The spray tank sits between a drone's legs and holds 10 litres. Coordinates in mm: origin on the ground under the hub's centre, nose toward -y.

- Hangers: level seats at z 208.5; M6 bolts from below at (±135, ±64), in 9 mm sleeves.
- Legs pass at y ±64, inner faces at x ±161 at seat height, closing in by 0.41 per mm upward.
- Hub underside: z 333. Two packs, 70 high and 50 N, ride on the tank on a 176 x 208 tray with M4 screws at (±72, ±92) and three straps around both, at y -52, 0 and 52.
- Filler neck: 45.8 spigot at (0, -230, 250), leaning 18 degrees forward.
- Outlet neck: 29.8 spigot, facing down at (0, 0, 108.5).
- Pump: hangs at z 158 by M4 screws at (±57, 174 and 196).

Rain must not collect under the packs. Farm chemicals, sun; 300 a year.

A closed, faceted 10 litre vessel with recesses on several sides suits rotational moulding: one tool, no seams. HDPE withstands the chemicals and welds to necks of the same plastic. It must be a UV-stabilised grade, because plain HDPE turns brittle in the sun. The wall is 3 mm.

The body is 302 mm wide. Notches at the four legs go in to x 119, so the legs pass and the hangers reach their ledges. At each bolt the wall forms a 10.5 mm tube through the ledge, which leaves the sleeve 0.75 mm a side for shrinkage.

The packs lie in a well 14 mm deep. Three channels under the tray let the straps through, and a gutter falling 1 degree to the tail drains them. The tail is raised to z 158, above the pump.

Twelve blind pockets take threaded inserts: four for the tray, four for the pump, four spare on the rim. The neck holes, 46 and 30 mm, are cut after moulding. I estimate 10.1 litres, to be checked by filling.

The model, in build123d:

```python
"""Tank."""

import functools
import math
from build123d import *

LEG_Y = 64
TANK_WALL, TANK_BLEND, TANK_TOP, TANK_FLOOR, PUMP_TOP = 3, 6, 248, 108.5, 158
TANK_BODY = ([(105, -152), (151, -100), (151, 100), (105, 160)], [(103, 156), (151, 184), (151, 232), (137, TANK_TOP)], [(-160, 100), (170, 100), (170, 260), (-160, 260)], 8)
TANK_KEEL = ([(72, -149), (108, 55), (108, 158)], [(76.5, TANK_FLOOR), (114, 146), (114, 200)], [(-160, 141), (-50, 100), (170, 100), (170, 200), (-160, 200)], 10)
TANK_SUMP = ([(120, -44), (120, 44)], [(77, 111.5), (112, 121), (126, 165), (126, 200)], [(-36, 100), (36, 100), (50, 200), (-50, 200)], 10)
TANK_TAIL = ([(98, 130), (98, 196), (68, 236)], [(76, PUMP_TOP), (104, 176), (104, 244)], [(120, 150), (240, 150), (240, 222), (198, 250), (120, 250)], 10)
TANK_NOSE = ([(15, -271), (36, -254), (80, -125)], [(25, 130), (86, 186), (86, 250)], [(-280, 229), (-125, 127), (-125, 245), (-236, 245), (-280, 236)], 12)
FILLER_Y, FILLER_Z, FILLER_TILT, SHOULDER_R, SHOULDER_FILLET = -230, 250, 18, 37, 4
FILLER_HOLE = 46
WELL_W, WELL_L, WELL_Z, WELL_FILLET, RECESS_EDGE = 196, 234, 234, 14, 4
CHANNEL_YS, CHANNEL_W, CHANNEL_L, CHANNEL_Z, CHANNEL_CORNER = (-52, 0, 52), 28, 172, 224, 8
GUTTER_W, GUTTER_END, GUTTER_FALL = 18, 270, 1
LEDGE_X, LEDGE_W, LEDGE_Z, LEDGE_UNDER, HANGER_BOLT_X = 119, 44, 208.5, 183, 135
SLEEVE_HOLE = 10.5
INSERT_D = 5
INSERT_HOLE = 8
RIM_INSERTS = (111, 30)
TRAY_SCREWS = (72, 92)
OUTLET_HOLE = 30
PUMP_Y = 185
PUMP_SCREWS = (57, 11)


def polar(r, angle, across=0):
    c, s = math.cos(math.radians(angle)), math.sin(math.radians(angle))
    return (r * c - across * s, r * s + across * c)


def corners(x, y):
    return [(x, y), (-x, y), (-x, -y), (x, -y)]


def mirrored(half):
    return [*half, *[(-x, y) for x, y in reversed(half)]]


TANK_INSERTS = [*[(x, y, WELL_Z, 1) for x, y in corners(*TRAY_SCREWS)], *[(x, y, TANK_TOP, 1) for x, y in corners(*RIM_INSERTS)],
                *[(x, PUMP_Y + y, PUMP_TOP, -1) for x, y in corners(*PUMP_SCREWS)]]
FILLER = Plane(origin=(0, FILLER_Y, FILLER_Z), x_dir=(1, 0, 0), z_dir=(0, *polar(1, 90 + FILLER_TILT)))


def outline(points, radius=0):
    with BuildSketch() as sketch:
        Polygon(*points, align=None)
        if radius:
            fillet(sketch.vertices(), radius)
    return sketch.sketch


def turned(profile):
    """A solid of revolution about z from points (radius, z)."""
    with BuildPart() as part:
        with BuildSketch(Plane.XZ):
            Polygon(*profile, align=None)
        revolve(axis=Axis.Z)
    return part.part


def rounded_body(plan, front, side, radius, inset):
    """What three views have in common, with every edge rounded, inset from its outside."""
    with BuildPart() as body:
        for plane, view, mode in ((Plane.XY, plan, Mode.ADD), (Plane.XZ, front, Mode.INTERSECT), (Plane.YZ, side, Mode.INTERSECT)):
            with BuildSketch(plane):
                add(view)
                offset(amount=-radius, kind=Kind.INTERSECTION)
            extrude(amount=400, both=True, mode=mode)
        offset(amount=radius - inset)
    return body.part


def faceted(rows, inset):
    plan, front, side, radius = rows
    return rounded_body(outline(mirrored(plan)), outline(mirrored(front)), outline(side), radius, inset)


def filler_shoulder(inset):
    with BuildPart() as shoulder:
        with Locations((0, FILLER_Y, FILLER_Z)):
            Cylinder(SHOULDER_R - inset, 40)
        split(bisect_by=FILLER.offset(-inset), keep=Keep.BOTTOM)
        split(bisect_by=FILLER.offset(-20))
        fillet(shoulder.faces().sort_by(Axis.Z)[-1].edges(), SHOULDER_FILLET - inset)
    return shoulder.part


def hollow(at, size, corner, floor, grow):
    """A rounded recess in the tank, grown by the wall where it shapes the inside."""
    with BuildPart() as recess:
        with BuildSketch(Plane.XY.offset(at[2] - math.copysign(grow, size[2]))):
            with Locations(at[:2]):
                RectangleRounded(size[0] + 2 * grow, size[1] + 2 * grow, corner + grow)
        extrude(amount=size[2])
        fillet(recess.edges().group_by(Axis.Z)[0 if size[2] > 0 else -1], floor + grow)
    return recess.part


def gutters(grow):
    """Three strap channels across the battery well, and the gutter that drains them and the well over the tail."""
    with BuildPart() as recess:
        with BuildSketch(Plane((0, 0, CHANNEL_Z), (1, 0, 0), (0, *polar(1, 90 - GUTTER_FALL))).offset(-grow)) as plan:
            with Locations(*[(0, y) for y in CHANNEL_YS]):
                Rectangle(CHANNEL_L, CHANNEL_W)
            with Locations((0, CHANNEL_YS[0])):
                Rectangle(GUTTER_W, GUTTER_END - CHANNEL_YS[0], align=(Align.CENTER, Align.MIN))
            fillet(plan.vertices(), CHANNEL_CORNER)
            if grow:
                offset(amount=grow)
        extrude(amount=40)
        fillet(recess.faces().sort_by(Axis.Z)[0].edges(), RECESS_EDGE + grow)
    return recess.part


@functools.cache
def tank_skin(inset=0):
    with BuildPart() as tank:
        # Grown, joined and shrunk again, the bodies blend into each other.
        for rows in (TANK_BODY, TANK_KEEL, TANK_SUMP, TANK_TAIL, TANK_NOSE):
            add(faceted(rows, -TANK_BLEND))
        offset(amount=-TANK_BLEND - inset)
        add(filler_shoulder(inset))
        add(hollow((0, 0, WELL_Z), (WELL_W, WELL_L, 40), WELL_FILLET, 4, inset), mode=Mode.SUBTRACT)
        fillet(tank.edges(Select.NEW), TANK_BLEND - inset)
        add(gutters(inset), mode=Mode.SUBTRACT)
        fillet(tank.edges(Select.NEW), RECESS_EDGE - inset)
        with Locations(*corners(LEDGE_X + 30, LEG_Y)):
            add(hollow((0, 0, LEDGE_Z), (60, LEDGE_W, 60), 8, 3, inset), mode=Mode.SUBTRACT)
        fillet(tank.edges(Select.NEW), RECESS_EDGE - inset)
        with Locations(*corners(LEDGE_X + 30, LEG_Y)):
            add(hollow((0, 0, LEDGE_UNDER), (54, LEDGE_W - 16, -24), 8, 2, inset), mode=Mode.SUBTRACT)
        with Locations(*[(x, y, LEDGE_Z) for x, y in corners(HANGER_BOLT_X, LEG_Y)]):
            Cylinder(SLEEVE_HOLE / 2 + inset, 80, mode=Mode.SUBTRACT)
        r, floor = INSERT_D / 2 + inset, -INSERT_HOLE - inset
        with Locations(*[Location((x, y, z), (90 - 90 * up, 0, 0)) for x, y, z, up in TANK_INSERTS]):
            add(turned([(0, floor), (r - 0.6 * inset, floor), *([(r, floor + 0.6 * inset)] if inset else []), (r, 0), (0, 0)]), mode=Mode.SUBTRACT)
    return tank.part


with BuildPart() as tank:
    add(tank_skin())
    add(tank_skin(TANK_WALL), mode=Mode.SUBTRACT)
    with Locations(FILLER):
        Cylinder(FILLER_HOLE / 2, 3 * TANK_WALL, mode=Mode.SUBTRACT)
    with Locations((0, 0, TANK_FLOOR)):
        Cylinder(OUTLET_HOLE / 2, 3 * TANK_WALL, mode=Mode.SUBTRACT)

result = tank.part
```
